A service plug closes a battery's string in the middle. Its conductor bridges two sprung clips and carries 40 A continuously, 120 A for ten seconds.

Datum: the line on which the clips' jaws bear; z up. The clips stand 14 mm apart between centres and are 16 mm wide. Their jaws flare toward the top and lead in what is pushed between them. Free, each pair of jaws leaves 0.52 mm; it gives its right force, 15 N a jaw, when each jaw is spread by 0.5 mm. The plastic plug begins 9.5 mm above the datum and will enclose whatever joins the two sides. A lever first lifts the plug by 6 mm; that must draw whatever is gripped past the jaws' line, so that a hand can easily pull out the rest. The plug is pulled only a few times in the car's life, but must not corrode at its contacts. One per pack, 200,000 a year.

The jaws set the thickness: 0.52 mm plus 0.5 on each side makes 1.52. At the clips' full width of 16 mm that gives 24.3 mm² of copper, so 1.6 A/mm² at 40 A and 4.9 at 120 A.

One strip bent to a U makes both blades and the crosspiece, so there is no joint inside the plug. The crosspiece starts 11 mm above the contact line, which leaves 1.5 mm of plastic below it.

The blade tips reach 4.5 mm past the contact line. That is enough for a sure grip, and a lift of 6 mm carries them 1.5 mm clear of it. Their corners are rounded by 2 mm. The inner bend radius equals the thickness, which copper takes without cracking.

A progressive die blanks and bends it. After tumbling it gets 5 µm of silver, which keeps the contact resistance low at 15 N.

The part in CadQuery (millimetres):

```python
"""Plug link. z = 0 is the lever's pivot, 37.5 mm above the datum: the jaws bear at z = -37.5."""

import cadquery as cq

PLUG_BOTTOM = -28
BLADE_X = 7
BLADE_W = 16
BLADE_T = 1.52
BLADE_TIP = -42
LINK_Z = PLUG_BOTTOM + 1.5

inner = BLADE_X - BLADE_T / 2
outer = inner + BLADE_T

gap = (
    cq.Workplane("XY", origin=(0, 0, BLADE_TIP))
    .box(2 * inner, BLADE_W, LINK_Z - BLADE_TIP, centered=(True, True, False))
    .edges("|Y and >Z")
    .fillet(BLADE_T)
)

link = (
    cq.Workplane("XY", origin=(0, 0, BLADE_TIP))
    .box(2 * outer, BLADE_W, LINK_Z + BLADE_T - BLADE_TIP, centered=(True, True, False))
    .edges("|Y and >Z")
    .fillet(2 * BLADE_T)
    .cut(gap)
    .edges("|X and <Z")
    .fillet(2)
)

result = link
```
